The left thigh of a small posed robot turns on a hip pin and carries the knee. From the hip axis at the figure's middle: x outward, y back, z up.

The torso's side is at x = 5.3. The hip pin's journal, 6.46 mm thick, runs 6.3 mm outward from there. The torso arches overhead at 11.5 mm radius; behind, its skirt has a flat lower edge at z = 0.5, y = 8.9 to 10, which must stop the leg 34° back. The knee axis is at y = 13.5, z = −24. Its like-sized pin points inward from x = 13.8, on a 9 mm boss that stands 1 mm off the shin's face at x = 14.8. Both pins have a 5 × 1 mm O-ring in a 5 mm groove and a 4.2 mm retaining groove, 3.45 to 5.1 mm from the root. The shin's wall stops the fully unfolded leg 7 mm below the knee. The sole, at z = −56, may be pushed with 10 N. 200 a year.

Two reamed 6.5 mm bores, 13.5 mm apart fore and aft, make this a cranked piece. Sintered PA12 gives the shape without supports or moulds.

The hip block's top corners stay within 10.4 mm of the axis, clear of the torso's arch. A waist 6 mm wide leads back and down to the knee block. At its narrowest it is 5.9 mm deep, where a 10 N push at the sole gives 450 N mm and about 13 MPa.

The waist's top is cut at 34°, so it lies flat under the skirt when the leg swings back. There the push becomes 10 × 56 / 9.4 = 60 N on about 1.1 × 6 mm, or 9 MPa.

The knee block is recessed for the shin's boss, with 0.3 mm clearance, and its flat bottom, 7 mm under the axis, lands on the shin. Holes of 1.5 mm from behind take the retaining pins through both journals' grooves.

CAD program (build123d, mm):

```python
"""Left thigh."""

from math import radians, sqrt, tan
from typing import NamedTuple
from build123d import *

GAP = 0.3  # between the faces of two links
EDGE_R = 0.3  # softened edges
BEVEL = 1.2  # inner lower rim of the hip block, lower back edge of the knee block
SMALL_D, LARGE_D = 4, 6.5  # reamed bores: in neck and arms; in shoulder turn, hips and knees
JOURNAL_L = 6.3
CROSS_D = {SMALL_D: 1, LARGE_D: 1.5}  # the retaining pins, which cross the journals
CROSS_PAST = {SMALL_D: 3, LARGE_D: 4.4}  # from the journal's axis to their far end
CROSS_IN, CROSS_PLAY = 0.25, 0.15  # their axis lies so far inside the bore; along their groove and over its floor
TIP_LAND, TIP_ROOM = 1.2, 0.5  # of the journal beyond that groove; of a blind bore beyond the journal
MOUTH = 0.4
STUB_D = {SMALL_D: 6, LARGE_D: 7}
BOSS_H, BOSS_WALL = 1, 1  # height of the boss at a pin's root, and its wall round the pin's thick end, STUB_D
DRILL_POINT = 118
SPINE_W = 10.6
SKIRT_Z = 0.5
HIP_X1, WAIST_X1, KNEE_X1 = 17.3, 11.6, 14.5
HIP_FRONT, HIP_BACK, HIP_TOP, HIP_R, HIP_BEVEL = -9, 7.2, 5.2, 12.7, 0.9
HIP_HEEL = [(HIP_BACK, 0.8), (6.2, 1.9), (4.4, 2.5), (2.2, 5.2)]
WAIST_BACK, WAIST_ROOT = (11.4, -8.6), [(5.5, -10), (6.8, -10.8)]
HIP_STOP_Y = (11, 7)  # ends of the waist's top, along the skirt's underside, on which it lands when the leg is swung back
KNEE_Y, KNEE_Z = 13.5, -24
KNEE_FRONT, KNEE_BACK, KNEE_BOTTOM, KNEE_SHOULDER, KNEE_CROWN = 6.8, 19.3, -31, -19, -16.7
WAIST_FOOT_Y = 16.6
HIP_RANGE = (-34, 110)
THIGH_X0, SLAB_X0 = SPINE_W / 2 + GAP, KNEE_X1 + GAP


def seat(at, axis, back):
    """The root of a journal: z along it, x toward the hidden face where its cross pin goes in."""
    return Plane(origin=at, z_dir=axis, x_dir=back)


HIP_SEAT = seat((SPINE_W / 2, 0, 0), (1, 0, 0), (0, 1, 0))
KNEE_SEAT = seat((SLAB_X0 - BOSS_H, 0, 0), (-1, 0, 0), (0, 1, 0))


def cross_z(d, length):
    """The middle of the cross pin's groove along a journal."""
    return length - TIP_LAND - (CROSS_D[d] + CROSS_PLAY) / 2


class Socket(NamedTuple):
    """A bore and its cross hole, in the coordinates of the link that has them."""
    place: Location  # of the journal's seat
    d: float
    length: float  # of the journal
    back: float  # from the axis to the face where the cross pin goes in
    beside: int = -1  # the side of the journal, along the seat's y, on which that pin passes
    room: float = TIP_ROOM  # past the journal's tip

    @property
    def cross(self):
        """The far end of the cross pin; z points to the mouth of its hole."""
        return self.place * Pos(-CROSS_PAST[self.d], self.beside * (self.d / 2 - CROSS_IN), cross_z(self.d, self.length)) * Rot(0, 90, 0)


HIP_SOCKET = Socket(HIP_SEAT.location, LARGE_D, JOURNAL_L, HIP_BACK)
KNEE_SOCKET = Socket(Pos(0, KNEE_Y, KNEE_Z) * KNEE_SEAT.location, LARGE_D, JOURNAL_L, KNEE_BACK - KNEE_Y)


def drilled_hole(d, depth):
    """A hole that stands on the plane z = 0, with the drill's point below it."""
    with BuildPart() as hole:
        with BuildSketch(Plane.XZ):
            Polygon((0, -d / 2 / tan(radians(DRILL_POINT / 2))), (d / 2, 0), (d / 2, depth), (0, depth), align=None)
        revolve(axis=Axis.Z)
    return hole.part


def chamfered_bore(d, depth, mouth):
    """A flat-bottomed hole from z = 0 upward, chamfered at its mouth."""
    with BuildPart() as hole:
        with BuildSketch(Plane.XZ):
            Polygon((0, 0), (d / 2 + mouth, 0), (d / 2, mouth), (d / 2, depth), (0, depth), align=None)
        revolve(axis=Axis.Z)
    return hole.part


def socket_room(socket):
    """The bore for a journal, and the hole for its cross pin."""
    with BuildPart() as room:
        with Locations(socket.place * Pos(0, 0, GAP)):
            add(chamfered_bore(socket.d, socket.length + socket.room - GAP, MOUTH))
        with Locations(socket.cross):
            add(drilled_hole(CROSS_D[socket.d], CROSS_PAST[socket.d] + socket.back + GAP))
    return room.part


def boss(d, play=0):
    """The boss under a seat; with play, its recess in the next link."""
    with BuildPart() as round_pad:
        with BuildSketch(Plane.XY.offset(play)):
            Circle(STUB_D[d] / 2 + BOSS_WALL + play)
        extrude(amount=-BOSS_H - play)
    return round_pad.part


def side_plane(x):
    return Plane.YZ.offset(x)


def outer_edges(part):
    """The edges that a finger can feel: convex and not tangent."""
    beside = {}
    for face in part.faces():
        for edge in face.edges():
            beside.setdefault(edge, []).append(face)
    found = []
    for edge, faces in beside.items():
        at = edge.position_at(0.5)
        a, b = faces[0].normal_at(at), faces[-1].normal_at(at)
        if a.get_angle(b) > 20 and not part.is_inside(at + (a - b).normalized() * 0.02):
            found.append(edge)
    return ShapeList(found)


stop = [Vector(y, SKIRT_Z).rotate(Axis.Z, HIP_RANGE[0]) for y in HIP_STOP_Y]
with BuildPart() as thigh:
    with BuildPart() as hip:
        with BuildSketch(side_plane(THIGH_X0)):
            with BuildLine():
                belly = RadiusArc((0, -HIP_R), (HIP_FRONT, -sqrt(HIP_R**2 - HIP_FRONT**2)), HIP_R)
                Polyline(belly @ 0, (HIP_BACK, -HIP_R), *HIP_HEEL, (HIP_FRONT, HIP_TOP), belly @ 1)
            make_face()
        extrude(amount=HIP_X1 - THIGH_X0)
        chamfer(hip.edges().group_by(Axis.X)[0].sort_by(Axis.Z)[:2], BEVEL)
        chamfer(hip.edges().group_by(Axis.X)[-1].sort_by(Axis.Z)[-1], HIP_BEVEL)
        fillet(outer_edges(hip.part), EDGE_R)
    with BuildPart() as shank:
        # knee block with a round crown
        with BuildSketch(side_plane(THIGH_X0)):
            with BuildLine():
                crown = ThreePointArc((KNEE_FRONT, KNEE_SHOULDER), (KNEE_Y, KNEE_CROWN), (KNEE_BACK, KNEE_SHOULDER))
                Polyline(crown @ 1, (KNEE_BACK, KNEE_BOTTOM + BEVEL), (KNEE_BACK - BEVEL, KNEE_BOTTOM), (KNEE_FRONT, KNEE_BOTTOM), crown @ 0)
            make_face()
        extrude(amount=KNEE_X1 - THIGH_X0)
        # waist, rooted in the back of the hip block; its top is the hip's rear stop
        with BuildSketch(side_plane(THIGH_X0)):
            Polygon((KNEE_FRONT, KNEE_SHOULDER), (WAIST_FOOT_Y, KNEE_SHOULDER), WAIST_BACK, *stop, *WAIST_ROOT, align=None)
        extrude(amount=WAIST_X1 - THIGH_X0)
        fillet(outer_edges(shank.part), EDGE_R)
    add(socket_room(HIP_SOCKET), mode=Mode.SUBTRACT)
    with Locations(KNEE_SOCKET.place):
        add(boss(LARGE_D, GAP), mode=Mode.SUBTRACT)
    add(socket_room(KNEE_SOCKET), mode=Mode.SUBTRACT)

result = thigh.part
```
